- A bridge column has an open cable channel. Some of the M4 screws that hold the beam cross it. This part carries each screw's clamping force across.
- Datum: the beam's end face.
- The channel's far wall starts 21 mm from the datum and is 4 mm thick, in 6063 aluminium. The screw's head bears on its outside.
- The screw passes through the part's middle.
- Clamping force: about 2 kN (1.6 N m on M4).
- The part must stay in the column while the beam is offered up, as nobody can reach into the channel then.
- Cables run alongside, so keep it slim. Neighbouring screws are 13 mm apart.
- 3,200 a year.

A plain tube would fall out before the beam is on. So I turn a spigot on one end, 5.24 mm in diameter, which presses into a 5.2 mm hole in the channel's wall. It is 3.8 long in a 4 mm wall, so the screw head bears on the wall and not on the spigot. A small taper starts it in the hole.

The body is 7 mm across and 21 long, flush with the beam's end face. With a 4.2 bore it has 24.6 mm² of metal, so 2 kN gives 81 MPa, well within 6061-T6. The shoulder round the spigot is the tighter place: 2,000 / 17.2 = 116 MPa on the softer 6063 wall, against a yield of about 170.

All diameters and both lengths come from one set-up on bar, which suits 3,200 a year.

The model, in CadQuery:

```python
"""Column spacer. Carries a beam screw's force across the cable channel; its spigot is pressed into the column's wall"""

import cadquery as cq

COLUMN_T = 25
COLUMN_WALL = 4
COLUMN_SPACER_D = 7
SPIGOT = (5.24, 3.8)
PIN_BORE = 4.2


def turned(profile):
    """A closed profile of (diameter, z), revolved about z."""
    points = [(d / 2, z) for d, z in profile]
    return cq.Workplane("XZ").polyline(points).close().revolve(360, (0, 0), (0, 1))


def spacer_outline():
    """From the spigot's end; z = 0 is the end that meets the beam."""
    (d, length), shoulder = SPIGOT, COLUMN_T - COLUMN_WALL
    return [(d - 0.4, shoulder + length), (d, shoulder + length - 0.5), (d, shoulder), (COLUMN_SPACER_D, shoulder), (COLUMN_SPACER_D, 0)]


outline = spacer_outline()
spacer = turned([(PIN_BORE, outline[0][1]), *outline, (PIN_BORE, 0)])

result = spacer
```
